- Holds one fixed rear wheel under the cross beam of an engine stand.
- Measured from the middle of the beam's underside, which is 50 mm front to back: flat over the middle 40 mm, with a 5 mm radius at each edge. The fork is welded there.
- Wheel: 76 mm across, 30 wide, hub 34 long. Its axle is an M8 bolt, 68 mm down.
- The hub turns on a steel bush 36 mm long, which the bolt must clamp endwise.
- The floor is 106 mm down.
- Load: 1,500 N up through the axle, on concrete.
- Two per stand, so 6,000 a year.

Six thousand a year justify a progressive die, which notches, bends and cuts off a U from 5 mm S235 strip. That steel takes the 5 mm inside radius. An 8 mm hole in the back pilots the strip through the die.

The cheeks stand 36 mm apart, so the bolt draws them onto the bush's ends and the hub keeps 1 mm free each side. The wheel clears the inside of the back by 25 mm.

At the beam the fork is 50 mm long, to use the full depth for welding: its front and rear edges lie under the beam's rounded corners, and the welds fill the grooves between. Below, the cheeks narrow to a 13 mm radius round the axle, which leaves 8.5 mm of metal beside the 9 mm hole and keeps the nose 25 mm off the floor. Bearing stress is low: 1,500 / (2 × 8 × 5) = 19 MPa. The axle holes are drilled through both cheeks after bending, so that the wheel runs square.

The part in FreeCAD (millimetres):

```python
"""Wheel fork, drawn upside down: z runs down from the middle of the beam's underside."""

from math import sqrt
import FreeCAD as App
import Part
from FreeCAD import Vector

T = 5  # bent plate; its inside bend radius is the same
AXLE_HOLE = 9
FORK_GAP, FORK_L, FORK_NOSE, FORK_PILOT, AXLE_DROP = 36, 50, 13, 8, 68


def round_bottom(box, radius):
    """Round the two bottom edges that run along y."""
    bottom = box.BoundBox.ZMin
    edges = [
        e for e in box.Edges
        if e.BoundBox.ZMax < bottom + 0.1 and e.BoundBox.YLength > e.BoundBox.XLength
    ]
    return box.makeFillet(radius, edges)


def u_section(gap, height, length):
    width = gap + 2 * T
    outer = Part.makeBox(width, length, height, Vector(-width / 2, -length / 2, 0))
    inner = Part.makeBox(gap, length, height, Vector(-gap / 2, -length / 2, T))
    return round_bottom(outer, 2 * T).cut(round_bottom(inner, T))


def fork_cheek():
    """Side view of a wheel fork, from its back to the nose round the axle."""
    tip = AXLE_DROP + FORK_NOSE * sqrt(2)
    side = tip - FORK_L / 2
    points = [(-FORK_L / 2, 0), (FORK_L / 2, 0), (FORK_L / 2, side), (0, tip), (-FORK_L / 2, side)]
    outline = Part.makePolygon([Vector(-FORK_GAP, y, z) for y, z in points + points[:1]])
    cheek = Part.Face(outline).extrude(Vector(2 * FORK_GAP, 0, 0))
    ridge = [e for e in cheek.Edges if e.BoundBox.ZMin > tip - 0.1]
    return cheek.makeFillet(FORK_NOSE, ridge)


axle = Part.makeCylinder(AXLE_HOLE / 2, 2 * FORK_GAP, Vector(-FORK_GAP, 0, AXLE_DROP), Vector(1, 0, 0))
pilot = Part.makeCylinder(FORK_PILOT / 2, 4 * T, Vector(0, 0, -2 * T))  # pilots the strip in its die

result = (
    u_section(FORK_GAP, AXLE_DROP + 2 * FORK_NOSE, FORK_L)
    .common(fork_cheek())
    .cut(axle)
    .cut(pilot)
    .removeSplitter()
)
Part.show(result)
```
